Inside a robot's forearm, a small drive turns a crank, and a rod passes the motion on to a rocker near the wrist. Crank and rocker both have their pivot 15 mm from their own axis, and those axes are 117 mm apart. The pivots are shoulder screws of 5 mm diameter with 2.9 mm between head and crank; each carries a bronze bush of 5 x 7 x 2.5 mm, which the rod must hold. The rod pulls and pushes with up to 0.8 kN at the ends of a swing of 52 degrees each way. A second rod moves just beyond the forearm's middle plane, 4.5 mm from the crank's face. The rocker's hub, 10 mm in diameter round its axis, reaches to that plane too, so the rod swings past it edge-on. A robot has four rods, so 200 are needed a year.

Space is tight across the rod, so it is a flat strip. What settles its thickness is buckling. At 8 x 2.5 mm and 117 mm long, a steel strip buckles sideways at about 1.4 kN, 1.8 times the 0.8 kN it has to push. At 2 mm it would fail at about 0.7 kN, below the working load. The bushes are 2.5 mm long too, so they end flush, and the shoulder screws leave 0.4 mm of play.

Stainless 304 gives steel's stiffness without plating. The plain stress is only 40 MPa. The eyes are 11 mm across and keep 2 mm of wall round each 7 mm bore, about 80 MPa; radii of 4 mm lead into them.

The rocker's hub settles the strip's width. At 52 degrees the rod's middle line passes the rocker's axis at 15 x cos 52° = 9.23 mm. Half of an 8.5 mm strip and half the hub would take 4.25 + 5 = 9.25 mm, and touch. So the strip is 8 mm wide between the eyes: that takes 4 + 5 = 9 mm, and leaves 0.2 mm.

A laser cuts the outline from sheet, and only the two bores are reamed afterwards for the pressed bushes.

CAD program (CadQuery, mm):

```python
"""Wrist rod."""

import cadquery as cq

WRIST_BUSH = (5, 7, 2.5)
WRIST_MOTOR_Z = -143
WRIST_ROD = WRIST_BUSH[2]
ROCKER_Z = -260

length = WRIST_MOTOR_Z - ROCKER_Z
ends = [(0, 0), (length, 0)]

rod = (
    cq.Workplane("XY")
    .box(length, 8, WRIST_ROD, centered=(False, True, False))  # 8 wide, to pass the rocker's hub at the end of the swing
    .pushPoints(ends)
    .circle(11 / 2)
    .extrude(WRIST_ROD)
)

# inside corners, where the bar meets the round ends
rod = rod.edges("|Z").filter(lambda e: abs(e.Center().y) > 3).fillet(4)

result = rod.faces(">Z").workplane(origin=(0, 0, 0)).pushPoints(ends).hole(WRIST_BUSH[1])
```
